A slim frame holds a pipette's drive inside the barrel (bore 13.2 mm). Heights count from its seat on the metering cylinder.

- Cylinder: 11 mm outside, M9 x 0.75 female thread, 4.5 mm deep. 45 mm below the seat act 50 N upwards with 20 N sideways, or 45 N downwards.
- Ejector sleeve: bore 11.4 mm, reaching up to 4.5 mm. Its 2.4 mm rod runs 5.3 mm ahead of the axis.
- Body: ends at 58 mm, but at 60 mm beyond 2.65 mm ahead. Two hooks, 5 mm wide and 10.6 mm apart, reach 0.6 mm inwards at 45.5 mm.
- Motor: M6 x 0.75 nose, 3 mm long; 8 mm can from 47 mm. Under the nose, a 5 x 2.5 mm bearing.
- Nut: 5.4 mm stem, 7 mm square head that must not turn. Its underside travels from 15 to 30.5 mm, on a 7 mm spring, 13.5 mm long at the lowest.
- Hall switch behind the nut, at 19 mm.
- 4,000 yearly.

One moulding holds cylinder, nut, bearing and motor in line. PPS with 40% glass is chosen for stiffness.

The M9 stud is hollow for the nut's stem: 20 N x 45 mm / 34.5 mm³ + 50 N / 21.7 mm² = 28 MPa, and about as much in the open channel just above. Higher up the frame is 13.05 mm across, so it leans on the barrel's bore and passes side loads on. The first 4.7 mm above the seat are only 11 mm across, which lets the ejector sleeve slide over them.

The nut runs in a channel 7.2 mm wide, open at the front. Nut and spring go in from there, and the side core draws out the same way. A ledge at 15 mm stops the head, and the spring stands on a floor at 1.5 mm.

The body's hooks catch in two notches with 0.5 mm of overlap: 45 N / (2 x 5 x 0.5 mm²) = 9 MPa. A step in the top end keys the frame to the body.

CAD program (CadQuery, mm):

```python
"""Chassis."""

from math import acos, atan2, cos, hypot, radians, sin, tan
import cadquery as cq

DRAFT = 0.6
LEAN = tan(radians(DRAFT))
TIP_L = 50
TIP_SEAT = 7
CONE_Z = TIP_L - TIP_SEAT
CONE_L = 19
FOOT = 158
SPIGOT_L = 12
KEY_STEP = 2
KEY_FACE = -2.65
TONGUE_X = 5.3
CATCH = 24.5
CATCH_PLAY = 0.15
HOOK = 0.6
PISTON_L = 19.5
STROKE = 13.5
BLOW_OUT = 2
STUD_L = 6.5
CYLINDER_Z, CYLINDER_L, CHAMBER_FLOOR = CONE_Z + CONE_L - STUD_L, 32.5, STUD_L + 1
CYLINDER_D = 11
CHASSIS_THREAD = 9
CHASSIS_STUD = 4.5
CHASSIS_SEAT = CYLINDER_Z + CYLINDER_L
EJECT = 4
ROD_D = 2.4
ROD_Y = -5.3
ROD_Z = CHASSIS_SEAT + EJECT + 0.5
CHASSIS_D, CHASSIS_L, CHANNEL_FLOOR, STEM_BORE = 13.05, FOOT - SPIGOT_L - CHASSIS_SEAT, 1.5, 6
NUT_W = 7
NUT_L = 25
NUT_HEAD = 5
HUB_L = 6
BEARING_D, BEARING_W, MOTOR_BORE, SENSOR_Y, SENSOR_Z, LEAD_Y = 5, 2.5, 8.2, 4.8, 19, 5.2
MOTOR_THREAD = 6
MOTOR_NOSE = 3
PISTON_Z = CYLINDER_Z + CHAMBER_FLOOR + 0.5 + BLOW_OUT
NUT_Z = PISTON_Z + PISTON_L
HUB_Z = NUT_Z + NUT_L + STROKE
BEARING_Z = HUB_Z + HUB_L
MOTOR_Z = BEARING_Z + BEARING_W + MOTOR_NOSE
SPRING_TOP, CHANNEL_TOP, MOTOR_FACE = NUT_Z + NUT_L - NUT_HEAD, BEARING_Z - CHASSIS_SEAT, MOTOR_Z - CHASSIS_SEAT
CHASSIS_GATE_X, CHASSIS_GATE_Z = 5.8, CHANNEL_TOP - 5


def turned(*profile):
    """A solid of revolution about Z through (radius, height) points."""
    return cq.Workplane("XZ").polyline(profile).close().revolve(360, (0, 0, 0), (0, 1, 0))


def across(*profile, width=30):
    """A prism along X through (y, z) points."""
    return cq.Workplane("YZ").polyline(profile).close().extrude(width / 2, both=True)


def along_y(width, heights, start, end, x=0):
    """A drafted pocket or rib from y = start to y = end."""
    height, grow = heights[1] - heights[0], abs(end - start) * LEAN
    return (
        cq.Workplane("XZ", origin=(x, start, sum(heights) / 2))
        .rect(width, height)
        .workplane(offset=start - end)
        .rect(width + 2 * grow, height + 2 * grow)
        .loft(ruled=True)
    )


def plan(radius, centre, half, front, level=0):
    """A round back whose straight flanks run to a flat front."""
    angle = atan2(front - centre, half) + acos(radius / hypot(half, centre - front))
    x, y = radius * cos(angle), centre + radius * sin(angle)
    return (
        cq.Workplane("XY", origin=(0, 0, level))
        .moveTo(-x, y)
        .lineTo(-half, front)
        .lineTo(half, front)
        .lineTo(x, y)
        .threePointArc((0, centre + radius), (-x, y))
        .close()
    )


def motor_core():
    """The seats of thrust bearing and motor, and what lies above the chassis's stepped end"""
    seat, thread, bore, nose, step = BEARING_D / 2 + 0.02, MOTOR_THREAD / 2, MOTOR_BORE / 2, MOTOR_FACE - MOTOR_NOSE, CHASSIS_L + KEY_STEP - 0.2
    seats = turned((0, CHANNEL_TOP - 0.5), (seat, CHANNEL_TOP - 0.5), (seat, nose - 0.3), (thread, nose - 0.3), (thread, MOTOR_FACE),
                   (bore, MOTOR_FACE), (bore + 15 * LEAN, MOTOR_FACE + 15), (0, MOTOR_FACE + 15))
    end = across((-30, step), (KEY_FACE - 0.1, step), (KEY_FACE - 0.1, CHASSIS_L), (30, CHASSIS_L), (30, 99), (-30, 99), width=60)
    return seats.union(end)


def nut_channel():
    """The guide for the nut's head, which lands on a ledge, and below it the room for the spring"""
    ledge, half = SPRING_TOP - BLOW_OUT - CHASSIS_SEAT, NUT_W / 2 + 0.1
    guide = along_y(2 * half, (ledge, CHANNEL_TOP), half + 0.1, -8)
    room = plan(half + 0.08, 0, half + 0.17, -8, level=CHANNEL_FLOOR).extrude(ledge - CHANNEL_FLOOR + 0.1)
    return guide.union(room)


r, stud, skirt, top, catch = CHASSIS_D / 2, CHASSIS_THREAD / 2, ROD_Z + 0.7 - CHASSIS_SEAT, CHASSIS_L + KEY_STEP, FOOT - CATCH - CHASSIS_SEAT + CATCH_PLAY
chassis = turned((STEM_BORE / 2 + 0.07, -CHASSIS_STUD), (stud - 0.4, -CHASSIS_STUD), (stud, 0.4 - CHASSIS_STUD), (stud, 0), (CYLINDER_D / 2, 0), (CYLINDER_D / 2, skirt - 0.5), (r, skirt + 0.5),
                 (r, top), (0, top), (0, CHANNEL_FLOOR + 1), (STEM_BORE / 2, CHANNEL_FLOOR + 1))
chassis = chassis.cut(motor_core()).cut(nut_channel())
for start, floor in ((-0.05, ROD_Y + ROD_D / 2 + 0.15), (MOTOR_FACE + 0.05, -3)):  # the rod's groove
    chassis = chassis.cut(along_y(ROD_D + 0.35, (start, top + 1), floor, -8))
for x, y in ((x, y) for x in (-1, 1) for y in (-7, 7)):  # flats and notches for the body's hooks
    chassis = chassis.cut(along_y(4, (catch - 2.4, top + 1), 0, y, x=x * (TONGUE_X + 1.9)))
    chassis = chassis.cut(along_y(4, (catch - 2.4, catch), 0, y, x=x * (TONGUE_X + 1.9 - HOOK)))
for y in (-7, 7):  # a flat sinks the gate clear of the barrel
    chassis = chassis.cut(along_y(4, (CHASSIS_GATE_Z - 2, CHASSIS_GATE_Z + 2), 0, y, x=CHASSIS_GATE_X + 2))
chassis = chassis.cut(along_y(4.3, (SENSOR_Z - 1.7, SENSOR_Z + 1.7), SENSOR_Y, 8))  # Hall switch
chassis = chassis.cut(along_y(4, (SENSOR_Z, top), LEAD_Y, 8))  # its legs and leads
chassis = chassis.cut(along_y(2, (CHASSIS_L - 2, top), 3, 8))

result = chassis
```
